A gearmotor is bolted through slots to an upright plate, above the axle that it drives by chain. We need something that pushes it up to tighten the chain and keeps it there while its bolts are done up.

Heights are from the axle centre. The gearbox flange lies on the plate and is 10 mm thick. Its lowest ear ends at 78 mm and travels from 76 to 86 mm. The plate has two 6.6 mm holes at 64 mm, 34 mm apart, placed evenly about the motor's centreline; screws come through from behind. The bearing housing below, with its grease nipple, reaches up to 36 mm.

Pushing is done with an M6 hexagon screw and lock nut, 10 mm across flats. The chain can pull the motor down with 1.5 kN, its weight included. Two are needed yearly.

The block is a fixed nut for the pushing screw. I saw it from 6061-T6 flat bar, 48 mm long, 12 mm high and 16 mm deep, and drill and tap it in a jig.

The M6 jack thread runs up through the 12 mm height, two diameters of engagement. Its axis stands 7 mm off the plate. There the lock nut's corners, 5.8 mm out, clear the plate by 1.2 mm, and the screw's tip still lies wholly under the 10 mm ear. The block's top is at 70 mm, 6 mm below the ear's lowest position.

Two M6 threads 34 mm apart take the screws from behind. The 1.5 kN acts 7 mm out and tips the block about its lower edge, 6 mm below the screws. That adds 1,500 × 7 / 6 / 2 = 875 N of tension in each screw, which M6 carries easily.

The model, in build123d:

```python
"""Jack block. Its back lies on the plate at z = 0, and y points up; the origin is 64 mm above the axle centre."""

import math
from build123d import *

JACK_L = 48
JACK_W = 16
JACK_H = 12
JACK_SCREWS = 34
JACK_OUT = 7
UP = (Align.CENTER, Align.CENTER, Align.MIN)
CUT = Mode.SUBTRACT


def ring_of(diameter, count, start=0, at=(0, 0)):
    return [(at[0] + diameter / 2 * math.cos(a), at[1] + diameter / 2 * math.sin(a)) for a in (math.radians(start + 360 * k / count) for k in range(count))]


with BuildPart() as block:
    Box(JACK_L, JACK_H, JACK_W, align=UP)
    with Locations(*ring_of(JACK_SCREWS, 2)):
        Cylinder(3, JACK_W, align=UP, mode=CUT)  # M6
    with Locations(Location((0, 0, JACK_OUT), (90, 0, 0))):
        Cylinder(3, JACK_H, mode=CUT)  # M6

result = block.part
```
